The upper arm of a potato ricer turns on a hinge at the nose and pushes a plunger into a cup. Datum: the hinge axis, with the arm level.

- Hinge: a 4 mm pin between fork ears 22.4 mm apart. The cup's rim reaches to 8.9 mm behind the axis, 3 to 7 mm below it.
- Plunger: on a 5 mm pin, 58.5 mm back and 4 mm up. Its head is 13 mm across, and two tongues on it must land on this part about 11 mm above the pin.
- Open stop: after 196 degrees from shut, which is 1 degree above level, the nose must meet a 16 mm wide lug on the fork, 10.5 mm behind the axis and 19 mm below it.
- Hand: 250 N down, 215 mm back; the plunger pushes up with 920 N.
- Lower grip: its edge is 19 mm below the datum at 166 mm back, 25 mm at 215. Keep 15 mm free, plus 10 mm for spring.
- Reach: at most 290 mm back. Dishwasher; 100,000 a year.

The worst moment is at the plunger pin, 250 N × 156.5 mm = 39 N m. A channel open downward suits it, as it also houses the plunger's head. Pressed from 1.52 mm quarter-hard 304, it is 21 mm wide and 20 mm deep there. Its section modulus, less the pin holes, is about 190 mm³, so it sees 205 MPa against 515.

The width leaves 0.7 mm a side in the fork. Two ears, rounded to 7.5 mm, turn past the cup's rim; at full opening the nose clears it by 1.4 mm. The back's inside is about 11 mm above the plunger pin, where the tongues land, and the crown of the nose meets the lug.

Toward the hand the channel widens and flattens into a spoon-shaped tip, 256 mm back, and its edge rises to leave 30 mm above the lower grip. Cut edges are rounded to 0.3 mm. Both pairs of holes are pierced after forming, so that they line up.

The part in CadQuery (millimetres):

```python
"""Lever."""

import cadquery as cq

SHEET = 1.52
EAR_R = 7.5
LEVER_W, LEVER_L, NOSE_X, THROAT_R = 21, 256, 4, 3.5
BACK_R = LEVER_W / 2
LEVER_ROWS = [(12, 21.5, BACK_R), (-25, 18, BACK_R), (-60, 16.5, BACK_R), (-95, 16, BACK_R), (-130, 17, BACK_R), (-160, 19, 12),
              (-187, 21, 14.5), (-210, 22.5, 16.5), (-228, 21.5, 17.5), (-246, 17.5, 17.5), (-262, 11.5, 17.5)]
LEVER_EDGE = [(-EAR_R, 6), (-33, 0.5), (-62, -3.5), (-110, -0.5), (-150, 5), (-187, 12), (-218, 15), (-240, 14), (-260, 10)]
LEVER_END = (36, 14.5)  # half axes of the rounded tip
EDGE_BREAK = 0.3  # the cut edges are rounded for the hand as the lever is polished
ARM, ARM_RISE = 58.5, 4  # from the hinge to the plunger pin
HINGE_PIN_D = 4
PLUNGER_PIN_D = 5
PIN_PLAY = 0.3
HINGE_HOLE, PLUNGER_HOLE = HINGE_PIN_D + PIN_PLAY, PLUNGER_PIN_D + PIN_PLAY


def trough(rows, top, inset):
    """A solid along x, with a round keel and straight walls that rise to top."""
    sections = []
    for x, z, r in rows:
        y0, z0 = r - inset, z + r
        section = (
            cq.Workplane("YZ", origin=(x, 0, 0))
            .moveTo(-y0, z0)
            .threePointArc((0, z + inset), (y0, z0))
            .lineTo(y0, top)
            .lineTo(-y0, top)
            .close()
        )
        sections.append(section.val())
    return cq.Workplane(obj=cq.Solid.makeLoft(sections))


def round_end(tip, half_axes):
    """The plan of a grip that ends in half an ellipse at x = tip."""
    a, b = half_axes
    return (
        cq.Workplane("XY")
        .moveTo(tip + a, b)
        .ellipseArc(a, b, 90, 270)
        .lineTo(tip + a + LEVER_L, -b)
        .lineTo(tip + a + LEVER_L, b)
        .close()
    )


def lever_form(inset):
    form = trough([(x, -z, r) for x, z, r in LEVER_ROWS], EAR_R + 5 + inset, inset)
    return form.rotate((0, 0, 0), (1, 0, 0), 180)


def throat_center(edge, u):
    """Centre of the throat arc that touches the edge from below at parameter u."""
    p, t = edge.positionAt(u, mode="parameter"), edge.tangentAt(u, mode="parameter")
    return p.x - THROAT_R * t.z, p.z + THROAT_R * t.x


top = 25
edge = cq.Workplane("XZ").spline(LEVER_EDGE).val()

# the throat arc touches the edge where its centre is THROAT_R behind the ear
near, far = edge.paramAt(0), edge.paramAt(0.1)
for _ in range(50):
    u = (near + far) / 2
    if throat_center(edge, u)[0] > -EAR_R - THROAT_R:
        near = u
    else:
        far = u
throat_z = throat_center(edge, u)[1]
edge = edge.trim(u, edge.paramAt(1))
start, end = edge.startPoint(), edge.endPoint()

profile = (
    cq.Workplane("XZ")
    .newObject([edge])
    .toPending()
    .lineTo(end.x, top)
    .lineTo(NOSE_X, top)
    .lineTo(EAR_R, 0)
    .threePointArc((0, -EAR_R), (-EAR_R, 0))
    .lineTo(-EAR_R, throat_z)
    .tangentArcPoint((start.x, start.z), relative=False)
    .wire()
    .extrude(LEVER_W, both=True)
)

lever = (
    lever_form(0)
    .cut(lever_form(SHEET))
    .intersect(profile)
    .intersect(round_end(-LEVER_L, LEVER_END).extrude(top, both=True))
)

# edges between the cut faces and the skin
skin = lever.faces("%BSPLINE").edges().vals()
cut_edges = [
    e for e in lever.faces("not %BSPLINE").edges().vals()
    if any(e.isSame(s) for s in skin)
]
lever = lever.newObject(cut_edges).fillet(EDGE_BREAK)

pin_holes = (
    cq.Workplane("XZ")
    .circle(HINGE_HOLE / 2)
    .moveTo(-ARM, ARM_RISE)
    .circle(PLUNGER_HOLE / 2)
    .extrude(LEVER_W, both=True)
)

result = lever.cut(pin_holes)
```
